Eight contact springs of an RJ45 jack must be held by their roots while their tails are wave-soldered into a board, and for life afterwards. Measured back (x) and up (z) from the centre of the jack's face, the carrier fits between a wall at x 9.7 and the board's front at x 17.0, in a room 12.4 wide at its mouth with its floor at z -7.0; ahead of the wall the room runs on to x 5.0, under a ceiling at z -3.8. The roots are 0.35 thick and 1.35 wide, 1.47 over their barbs, with ears that seat at x 15.7; at 1.02 pitch, pins 2, 4, 6 and 8 lie at z -1.8, 1 and 7 at 0.6, and 3 and 5 at 3.0, and the springs dip to z -4.8 and move ahead of their roots. An anvil must reach the board's front below z -4.5, punch blows push the board forward, and we need 1 million a year in flame class V0.

Soldering heat and a lasting grip on the roots call for V0 PBT with 30 percent glass, injection moulded.

The shape is a channel, open at the top and front, so the springs can move inside it. Its sides are 1.1 thick and its floor 1.0. It fills the length from wall to board, so blows on the board pass straight through it.

The back wall is 1.3 thick and holds the roots in slots 0.33 high and 1.37 wide. That is 0.02 tight on the spring's thickness, and the barbs bite 0.05 a side. Each slot has a 0.2 lead-in at the front, where the spring enters.

Behind x 14.0 the underside steps up to z -4.4, which leaves 3.0 of depth for the anvil. The floor ends there, so the channel is also open below, from x 14.0 to the back wall. The two mould halves part at this step, and the core forms channel and slots. A low tongue runs forward to x 5.6 under the room's ceiling, so the carrier cannot tip up at the front.

The model, in FreeCAD:

```python
"""Contact carrier."""

from math import cos, radians, sin, tan

import FreeCAD as App
import Part
from FreeCAD import Vector

DRAFT = 0.5
SLOPE = tan(radians(DRAFT))
PLAY = 0.1
CORNER_R = 0.4
FACE_H = 16.0
LENGTH = 20.4
WALL = 1.1
PITCH = 1.02
STOP_BACK = 9.7
SEAT_TOP = -3.7
SEAT_Z = -7.1
BOARD_X = 17.0
SPRING_T = 0.35
ARM_W = 1.35
FORMS = {  # crown; slopes of nose, arm and leg; foot of the leg; row of the tail. 3 and 5 rise clear of 4 and 6, which offsets crosstalk
    "high": (7.0, 28, 28, 71, 12.5, 0.6),
    "low": (6.9, 32, 39, 60, 12.6, -1.8),
    "long": (6.8, 26, 15, 58, 10.4, 3.0),
}
PINS = {"high": (1, 7), "low": (2, 4, 6, 8), "long": (3, 5)}
PIN_Y = {pin: (pin - 4.5) * PITCH for pin in range(1, 9)}
SPRING_AT = {pin: (PIN_Y[pin], FORMS[form][-1]) for form, pins in PINS.items() for pin in pins}
CARRIER_W, CARRIER_TOP, TONGUE_X, ROOT_X = 12.2, 4.0, 5.6, 15.7
STEP_X, STEP_Z = 14.0, -4.4  # it leaves room for the anvil at the board's front
GRIP, FUNNEL = 0.02, 0.2
TOP = FACE_H / 2


def across(points, width):
    """A side profile (x, z), extruded evenly to both sides."""
    corners = [Vector(x, -width / 2, z) for x, z in points]
    return Part.Face(Part.makePolygon(corners + corners[:1])).extrude(Vector(0, width, 0))


def outline(x, width, z0, z1, r):
    """The wire of a rounded rectangle at x."""
    y = width / 2 - r
    centres = [(y, z1 - r), (-y, z1 - r), (-y, z0 + r), (y, z0 + r)]
    arcs = []
    for i, (cy, cz) in enumerate(centres):
        angles = [radians(90 * i + a) for a in (0, 45, 90)]
        arcs.append(Part.Arc(*[Vector(x, cy + r * cos(a), cz + r * sin(a)) for a in angles]))
    edges = []
    for arc, following in zip(arcs, arcs[1:] + arcs[:1]):
        edges += [arc.toShape(), Part.LineSegment(arc.EndPoint, following.StartPoint).toShape()]
    return Part.Wire(edges)


def along(x0, x1, width, z0, z1, r):
    """A rounded rectangle at x0 that narrows by its draft toward x1."""
    inset = abs(x1 - x0) * SLOPE
    start = outline(x0, width, z0, z1, r)
    end = outline(x1, width - 2 * inset, z0 + inset, z1 - inset, r - inset)
    return Part.makeLoft([start, end], True, True)


def seat_z(x):
    return SEAT_Z + (LENGTH - x) * SLOPE


bottom = seat_z(STEP_X)
# A channel that lies on the room's floor, between the wall at x 9.7 and the board; its tongue slides in under the room's ceiling
tongue = along(STEP_X, TONGUE_X, CARRIER_W, bottom, SEAT_TOP - 1.5 * PLAY, r=CORNER_R)
channel = along(STEP_X, STOP_BACK, CARRIER_W, bottom + WALL, CARRIER_TOP, r=CORNER_R)  # its foot ends within the tongue
back = along(STEP_X, BOARD_X, CARRIER_W, STEP_Z, CARRIER_TOP, r=CORNER_R)
carrier = tongue.fuse(channel).fuse(back).removeSplitter()
carrier = carrier.cut(along(TONGUE_X, ROOT_X, CARRIER_W - 2 * WALL, bottom + WALL - PLAY, TOP, r=CORNER_R))
# The back wall bears on the board and grips the springs' roots, in slots with a lead-in
funnel = [(ROOT_X, SPRING_T / 2 + FUNNEL / 2), (ROOT_X + FUNNEL, (SPRING_T - GRIP) / 2), (BOARD_X, (SPRING_T - GRIP) / 2)]
slot = across([*[(x, -z) for x, z in funnel], *funnel[::-1]], ARM_W + GRIP)
for y, z in SPRING_AT.values():
    carrier = carrier.cut(slot.translated(Vector(0, y, z)))

result = carrier.removeSplitter()
Part.show(result)
```
